Design the short bracket that joins a sloping prop to a gantry column. The column is a 200 mm square tube with a 6 mm wall, and the bracket is welded to its outer face. The prop is a 120 mm square tube leaning 15 degrees from upright. Its top is cut level, 3,385 mm above the floor, and its centre there lies 90 mm out from the column's face.

When the machine's trolleys all start together, the prop pushes or pulls with about 30 kN vertically and 8 kN horizontally. Six a year are needed, for a dusty hall.

The prop's level top needs a flat underside to weld to. Cut at 15 degrees, a 120 mm tube is 124 mm long on the level face, so it reaches from 28 to 152 mm off the column. A 160 mm long stub covers that and leaves 8 mm beyond it for the weld.

I use S355 rectangular tube, 150 wide, 200 high and 5 thick, lying with its axis square to the column. The width leaves 15 mm on each side of the prop, and stays within the column's face. The height works against the bending: 30 kN × 90 mm = 2.7 kN m on about 200,000 mm³ is 14 MPa at the column.

Two square saw cuts make the whole piece. The slope stays in the prop's own mitres. It is painted with the finished weldment.

CAD program (FreeCAD, mm):

```python
"""Raker stub."""

import FreeCAD as App
import Part
from FreeCAD import Vector

# a length of stock, centred on its own z axis
w, h, wall, length = 150, 200, 5, 160


def rounded_bar(w, h, length, radius):
    """A solid bar with rounded long edges."""
    bar = Part.makeBox(w, h, length, Vector(-w / 2, -h / 2, -length / 2))
    long_edges = [e for e in bar.Edges if e.BoundBox.ZLength > length / 2]
    return bar.makeFillet(radius, long_edges)


outside = rounded_bar(w, h, length, 2 * wall)
inside = rounded_bar(w - 2 * wall, h - 2 * wall, length, wall)

result = outside.cut(inside)
Part.show(result)
```
